This shaft takes a motor's torque and drives a bronze wheel at 20:1. Measure x from the wheel axis towards the motor; the two axes are 25 mm apart.

The wheel has 40 teeth for a right-hand, straight-flanked thread: axial module 1, 20°, pitch diameter 11 mm. Its throat is 41 mm across, hollowed to a 4.5 mm radius about the thread's axis, and its roots 36.3.

Bearings: 10 x 26 x 8 at x -27 to -19, taking thrust both ways with a 0.3 mm shim and a DIN 471 circlip; 17 x 26 x 5 at x 23 to 28. A 17 mm lip seal sits at x 33 to 40. The motor shaft, 9 mm with a 3 mm key, reaches in to x 25; stay below x 42.

The shaft goes in bare, closed end first, 2.5 mm high over the 41.6 mm wheel, through a 20 mm tunnel that opens to 26 mm at x 19.

Loads: 0.8 Nm, 600 N thrust either way, 218 N separating, 145 N sideways, at 1,400 rpm in oil.

Forty teeth at 20:1 call for two starts. An outside diameter of 13 mm clears the wheel's roots by 0.3 mm, and a root of 8.6 mm clears its throat by 0.2. Bending at the mesh is about 4.7 Nm, or 75 MPa on that root.

The thread slides on bronze, so I use 31CrMoV9, turned and chased in the tempered state, then nitrided. With no quench the slender shaft stays straight, and its flanks are polished, not ground. The 8 mm necks lie below the root and let the chasing tool run out.

The tail collar is 13.5 mm: enough shoulder for the thrust bearing, yet it passes over the wheel with about 0.15 mm to spare.

The motor end is a 9 mm socket with a keyway. A 12.4 mm recess at its bottom lets the slotting tool run out. The seal track is ground 0.06 mm under the 17 mm journal, so the bearing slides over it.

CAD program (CadQuery, mm):

```python
"""Worm, built along z: the brief's x is z here, with 0 at the wheel axis and the motor end positive."""

from math import pi, radians, tan
import cadquery as cq

EDGE = 0.5
FIXED_BEARING, FREE_BEARING = (10, 26, 8), (17, 26, 5)  # ISO 15: 6000 and 6803
INPUT_SEAL = (17, 28, 7)  # DIN 3760
SHAFT_CLIP = (9.6, 1, 3.3, 1.8, 1.5, 2.4)  # DIN 471
SHIM = 0.3
CLIP_PLAY = 0.1
TIGHT = 0.01
SLIDE = 0.01
UNDER = 0.05  # the seal track is h11, so that the bearing passes it freely
FIXED_X, FREE_X = -19, 23  # the worm bearings' inner faces
LEAD_IN, LEAD_IN_ANGLE = 0.7, 30
FIXED_BACK = FIXED_X - FIXED_BEARING[2]
FIXED_CLIP_X = FIXED_BACK - SHIM + CLIP_PLAY
MODULE = 1
STARTS = 2
PRESSURE_ANGLE = 20
WORM_PITCH_D = 11
PITCH = pi * MODULE
FLANK = radians(PRESSURE_ANGLE)
LEAD = STARTS * PITCH
WORM_D = WORM_PITCH_D + 2 * MODULE
WORM_ROOT_D = WORM_PITCH_D - 2.4 * MODULE
ROOT_FLAT = PITCH / 2 - (WORM_PITCH_D - WORM_ROOT_D) * tan(FLANK)
WORM_TAIL, WORM_NOSE, THREAD_L, NECK_D, NECK_Z = -30, 41.5, 18, 8, (-15, 16)
TAIL_COLLAR_D, NOSE_COLLAR_D, NOSE_D, UNDERCUT = 13.5, 19.5, 14.9, (1.5, 0.2)
INPUT_TRACK_D, INPUT_TRACK_X = INPUT_SEAL[0] - UNDER, 28.5
SOCKET_D, SOCKET_KEY, SOCKET_OVER = 9, 3, 10.4  # 9 H8 with a DIN 6885 keyway, for a motor shaft 9 x 20
SOCKET_Z, SOCKET_DRILL, CHIP_ROOM_D, CHIP_ROOM_W, CENTRE_HOLE = 26.5, 8.5, 12.4, 3, 2.5
MOUTH = LEAD_IN * tan(radians(LEAD_IN_ANGLE))


def turned(*points):
    """A solid of revolution about z, from its half section as (radius, z)."""
    return cq.Workplane("XZ").polyline(points).close().revolve(360, (0, 0, 0), (0, 1, 0))


def ring(r0, r1, z, width):
    return cq.Workplane("XY", origin=(0, 0, z)).circle(r1).circle(r0).extrude(width)


def drill_point(d):
    return d / 2 / tan(radians(59))


def worm_outline(stock=0):
    """The worm's turned outside from tail to nose; stock lies on the two ground journals."""
    tail, nose = ((b[0] + TIGHT) / 2 for b in (FIXED_BEARING, FREE_BEARING))
    neck, tip, small, large = NECK_D / 2, WORM_D / 2, TAIL_COLLAR_D / 2, NOSE_COLLAR_D / 2
    land = WORM_NOSE - (nose + stock - NOSE_D / 2) / tan(radians(LEAD_IN_ANGLE))
    return [(tail - MOUTH, WORM_TAIL), (tail + stock, WORM_TAIL + LEAD_IN + stock), (tail + stock, FIXED_X),
            (small, FIXED_X), (small, NECK_Z[0] - small + neck), (neck, NECK_Z[0]),
            (neck, -THREAD_L / 2), (tip, tip - neck - THREAD_L / 2), (tip, THREAD_L / 2 - tip + neck), (neck, THREAD_L / 2),
            (neck, NECK_Z[1]), (large, NECK_Z[1] + large - neck), (large, FREE_X),
            (nose + stock, FREE_X), (nose + stock, land), (NOSE_D / 2, WORM_NOSE)]


def thread_groove():
    """One turn of the worm's groove."""
    root, out = WORM_ROOT_D / 2, WORM_D / 2 + 0.2
    wide = ROOT_FLAT / 2 + (out - root) * tan(FLANK)
    helix = cq.Wire.makeHelix(LEAD, LEAD, WORM_PITCH_D / 2)
    return (
        cq.Workplane("XZ")
        .polyline([(root, -ROOT_FLAT / 2), (out, -wide), (out, wide), (root, ROOT_FLAT / 2)])
        .close()
        .sweep(helix, isFrenet=True)
    )


tail, nose, bore, floor = FIXED_BEARING[0] / 2, FREE_BEARING[0] / 2, (SOCKET_D + SLIDE) / 2, SOCKET_Z - CHIP_ROOM_W
worm = (
    turned((0, WORM_TAIL + CENTRE_HOLE), (CENTRE_HOLE * tan(radians(30)), WORM_TAIL), *worm_outline(),
           (bore + EDGE, WORM_NOSE), (bore, WORM_NOSE - EDGE), (bore, SOCKET_Z),
           (CHIP_ROOM_D / 2, SOCKET_Z), (CHIP_ROOM_D / 2, floor),
           (SOCKET_DRILL / 2, floor), (0, floor - drill_point(SOCKET_DRILL)))
    .cut(ring(SHAFT_CLIP[0] / 2, tail + 1, FIXED_CLIP_X, -SHAFT_CLIP[1] - CLIP_PLAY))
    .cut(ring(tail - UNDERCUT[1], tail + 1, FIXED_X, -UNDERCUT[0]))  # grinding reliefs
    .cut(ring(nose - UNDERCUT[1], nose + 1, FREE_X, UNDERCUT[0]))
    .cut(ring(INPUT_TRACK_D / 2, nose + 1, INPUT_TRACK_X, WORM_NOSE))  # seal track
)

# The flanks are finish-chased, nitrided with no quench and polished, instead of carburised and ground
groove = thread_groove()
for pitch in range(-2 * STARTS, 2 * STARTS):
    worm = worm.cut(groove.translate((0, 0, pitch * LEAD / STARTS)))

keyway = (
    cq.Workplane("XY", origin=(0, 0, SOCKET_Z))
    .rect(SOCKET_OVER - bore, SOCKET_KEY, centered=(False, True))
    .extrude(WORM_NOSE - SOCKET_Z)
)

result = worm.cut(keyway)
```
